The padded liner of a work vest has to come out for washing and go back in the same place. I need the piece on the vest's inner face that holds its left half along the back; the liner runs on over the shoulder, and a separate patch holds its end on the chest. The liner will get a counterpart to match yours.

Measure from the middle of the vest's lower edge, up the curve of its outer face; the inner face lies 6 mm further in. The panel's left edge is 88 mm out at 60 mm up, and 133 mm out at 300 up. A mesh vent takes the middle: with its rim it stays inside a line from 16 mm out at 150 up to 43 mm out at 320 up. A side gusset is sewn on from 75 mm outward, between 31 and 97 mm up. The back curves gently in and out, and bends forward from 332 up. The liner mustn't creep as the wearer stoops, and it's pulled off by hand. We build 300 vests a year.

The liner must resist creeping along the back yet peel off by hand, so I want one long strip that is loaded in shear and opened from an end. It is 38 mm loop tape. The loop side goes on the vest because it is the soft one and won't scratch a shirt if the vest is worn without its liner.

The middle line starts 46 mm out at 60 mm up and ends 90 mm out at 385 up. That slant follows the widening panel. It keeps the strip at least 19 mm clear of the vent's rim, and nearly 5 mm clear of the gusset. With its partner on the right it forms a V. That doesn't centre the liner by itself, since hook and loop grips where it first touches: lay the lower ends of both pairs on each other, edge to edge, then press the liner down from there upward.

The blank is a plain rectangle about 323 mm long. On the outer face the same line measures 328 mm; on the inside, the way round the back's bends is that much shorter. The laser cuts it to length and seals the ends. Tape this thin takes the back's curves as it is sewn down, so it needs no shaping.

CAD program (CadQuery, mm):

```python
"""Loop strip left. Origin: the middle of the vest's lower edge, in the tape's middle surface, 6.75 inside the vest's outer face.
x runs to the wearer's right, so this strip lies at -x; y runs up the back, z away from the wearer."""

import math
import cadquery as cq

WIDE = 38
WEB = 1.5
CLOTH = 1
EVA = 4
BACK = (80, (16, 150), 45, (-22, 330), 38, (-38, 90))  # a number runs straight on; (angle, radius) bends, + folds up
STRIP = ((-46, 60), (-90, 385))

INNER = -CLOTH - EVA - CLOTH / 2
INSIDE = INNER - CLOTH / 2
LOOPS = INSIDE - WEB / 2


def carry(point):
    """The same spot in the flat of the tape, which lies further in than the vest's own surface."""
    x, y = point
    start, shift = 0, 0
    for step in BACK:
        if isinstance(step, tuple):
            angle, radius = step
            step = math.radians(abs(angle)) * radius
            shift -= math.radians(angle) * LOOPS * min(max((y - start) / step, 0), 1)
        start += step
    return cq.Vector(x, y + shift, 0)


A, B = (carry(p) for p in STRIP)
ALONG = (B - A).normalized()
ACROSS = cq.Vector(ALONG.y, -ALONG.x, 0)
HALF = WIDE / 2 / ALONG.y  # half the strip's width, measured along x


def edge(y, side):
    """x of the strip's left (-1) or right (1) edge in the flat."""
    return A.x + (y - A.y) * ALONG.x / ALONG.y + side * HALF


def roll(bend, x, y, height):
    """Where a bend takes a point of the flat, at that height over the middle surface."""
    start, tilt, radius, axis_y, axis_z = bend
    a = tilt + (y - start) / radius
    return cq.Vector(x, axis_y + (radius - height) * math.sin(a), axis_z - (radius - height) * math.cos(a))


def radial_face(bend, a, b):
    """The face square to the cloth that stands on the line from a to b of the flat."""
    lines = []
    for height in (-WEB, WEB):
        spots = [a + (b - a) * (k / 16) for k in range(17)]
        lines.append(cq.Edge.makeSpline([roll(bend, p.x, p.y, height) for p in spots]))
    return cq.Face.makeRuledSurface(*lines)


def flat_run(start, length, y, z, tilt):
    """A straight run of the strip; the first one begins at the strip's square end."""
    end = start + length
    if start == 0:
        low = [A - ACROSS * (WIDE / 2), A + ACROSS * (WIDE / 2)]
    else:
        low = [cq.Vector(edge(start, side), start, 0) for side in (-1, 1)]
    high = [cq.Vector(edge(end, side), end, 0) for side in (1, -1)]
    plane = cq.Plane(origin=(0, y, z), xDir=(1, 0, 0), normal=(0, -math.sin(tilt), math.cos(tilt)))
    return (
        cq.Workplane(plane)
        .workplane(offset=-WEB / 2)
        .polyline([(p.x, p.y - start) for p in low + high])
        .close()
        .extrude(WEB)
    )


def rolled_run(bend, width):
    """A bent run of the strip: a wide curved sheet, trimmed to the strip's slanting edges."""
    start = bend[0]

    def spot(part, height):
        p = roll(bend, 0, start + width * part, height)
        return p.y, p.z

    sheet = (
        cq.Workplane("YZ", origin=(-150, 0, 0))
        .moveTo(*spot(0, -WEB / 2))
        .threePointArc(spot(0.5, -WEB / 2), spot(1, -WEB / 2))
        .lineTo(*spot(1, WEB / 2))
        .threePointArc(spot(0.5, WEB / 2), spot(0, WEB / 2))
        .close()
        .extrude(150)
    )
    low, high = start - 1, start + width + 1
    side = radial_face(bend, cq.Vector(edge(low, -1), low, 0), cq.Vector(edge(high, -1), high, 0))
    band = cq.Solid.extrudeLinear(side, cq.Vector(2 * HALF, 0, 0))
    return sheet.intersect(cq.Workplane(obj=band))


runs = []
start, y, z, tilt = 0, 0, 0, 0
for step in BACK:
    if isinstance(step, tuple):
        angle, radius = step
        radius = math.copysign(radius, angle) - LOOPS
        width = math.radians(angle) * radius
        bend = (start, tilt, radius, y - radius * math.sin(tilt), z + radius * math.cos(tilt))
        runs.append(rolled_run(bend, width))
        pen = roll(bend, 0, start + width, 0)
        y, z = pen.y, pen.z
        tilt += math.radians(angle)
        start += width
    else:
        runs.append(flat_run(start, step, y, z, tilt))
        y += step * math.cos(tilt)
        z += step * math.sin(tilt)
        start += step

# the strip's upper end lies within the last bend
end = radial_face(bend, B - ACROSS * 30, B + ACROSS * 30)
onward = (roll(bend, 0, B.y + 1, 0) - roll(bend, 0, B.y, 0)) * 20
runs[-1] = runs[-1].cut(cq.Workplane(obj=cq.Solid.extrudeLinear(end, onward)))

result = runs[0]
for run in runs[1:]:
    result = result.union(run)
```
